A hollow stub axle on a robot's wrist. The fork that carries the tool turns on it, and a gear shaft runs through it.
- z runs along the bend axis from the wrist centre.
- Wrist body, aluminium: face z 40, bore Ø41 down to z 22, M4 threads at radius 24.5, at 60, 120, 240 and 300°.
- Fork: lip seal for a Ø65 shaft, z 42 to 47; bearing 6812 (bore 60), z 48 to 58, located in the fork.
- Gear shaft inside: two 6202 bearings (Ø35 x 11), z 30 to 41 and 47 to 58, which must be held lengthways. A mitre gear 29.1 across sits on its inner end and goes in with it.
- Side gears turn above z 66.
- Up to 6 kN across the axis at z 53; ±125° of swing at 250°/s.
- One per robot, 200 robots a year.

Three things share one axis: a seal, a bearing outside and a bearing pair inside. All are round, so this is a turned piece. C45 gives the rings a firm, ground seat, which aluminium would not. As delivered, at about 200 HB, it is too soft for the lip: the Ø65 step must be induction-hardened to at least 45 HRC, then plunge-ground.

- A Ø40.96 spigot, 13 long, takes the side load in the wrist body, so the four M4 screws only hold against tipping, 6 kN × 13 mm = 78 N m.
- The Ø65 step carries the seal. The next step, Ø59.99, lets the 6812's inner ring slide, because the fork already locates that bearing.
- Inside, a Ø35 bore takes both 6202. It ends at a Ø30 shoulder, just wide enough for the 29.1 mitre gear to pass.
- A circlip groove at z 57.9 closes the pair in with 0.1 of play.
- The screw heads sink 5.5 into the end face, at z 61.5, so the side gears pass over them.

The model, in CadQuery:

```python
"""Trunnion."""

import math
import cadquery as cq


def polar(radius, angles, centre=(0, 0)):
    return [(centre[0] + radius * math.cos(math.radians(a)), centre[1] + radius * math.sin(math.radians(a))) for a in angles]


LEAD_IN = 0.5
PLAY = 0.04
SLIDE = 0.01  # a bearing ring that is pushed home by hand, or floats
CLEAR = {3: 3.4, 4: 4.5, 5: 5.5, 6: 6.6, 8: 9, 10: 11, 12: 13.5, 16: 17.5, 20: 22}
CIRCLIP_GROOVE, CIRCLIP_THICKNESS = 37, 1.5  # Bore circlip 35, DIN 472
END_PLAY = 0.1  # of a circlip in its groove, and of a pair of bearings in their bore
WRIST_SIDE = 40
TRUNNION_SPIGOT = 41
TRUNNION_BOLTS = polar(24.5, (60, 120, 240, 300))
SIDE_SHOULDER = 30  # the bore under the pair of 6202; the mitre gear, 29.1 across, goes in through it
BOTTOM, FLANGE_TOP, TOP = 27, 47.5, 61.5

spigot = (TRUNNION_SPIGOT - PLAY) / 2
flange = (65 - PLAY) / 2
collar = (60 - SLIDE) / 2
shoulder = SIDE_SHOULDER / 2
shoulder_top = 30 - END_PLAY
seat = (35 + SLIDE) / 2

# A turned outline with a chamfer on each square corner that stands out
outside = [
    (spigot - LEAD_IN, BOTTOM),
    (spigot, BOTTOM + LEAD_IN),
    (spigot, WRIST_SIDE),
    (flange - LEAD_IN, WRIST_SIDE),
    (flange, WRIST_SIDE + LEAD_IN),
    (flange, FLANGE_TOP - LEAD_IN),
    (flange - LEAD_IN, FLANGE_TOP),
    (collar, FLANGE_TOP),
    (collar, TOP - LEAD_IN),
    (collar - LEAD_IN, TOP),
]
inside = [
    (seat + LEAD_IN, TOP),
    (seat, TOP - LEAD_IN),
    (seat, shoulder_top),
    (shoulder + LEAD_IN, shoulder_top),
    (shoulder, shoulder_top - LEAD_IN),
    (shoulder, BOTTOM + LEAD_IN),
    (shoulder + LEAD_IN, BOTTOM),
]
body = cq.Workplane("XZ").polyline(outside + inside).close().revolve(360, (0, 0, 0), (0, 1, 0))

# Circlip groove in the bearing bore
groove = (
    cq.Workplane("XY", origin=(0, 0, 58 - END_PLAY))
    .circle(CIRCLIP_GROOVE / 2)
    .extrude(CIRCLIP_THICKNESS + END_PLAY)
)
body = body.cut(groove)

# Counterbored bolt holes
result = (
    body.faces(">Z")
    .workplane(origin=(0, 0, TOP))
    .pushPoints(TRUNNION_BOLTS)
    .cboreHole(CLEAR[4], 8, 5.5)
)
```
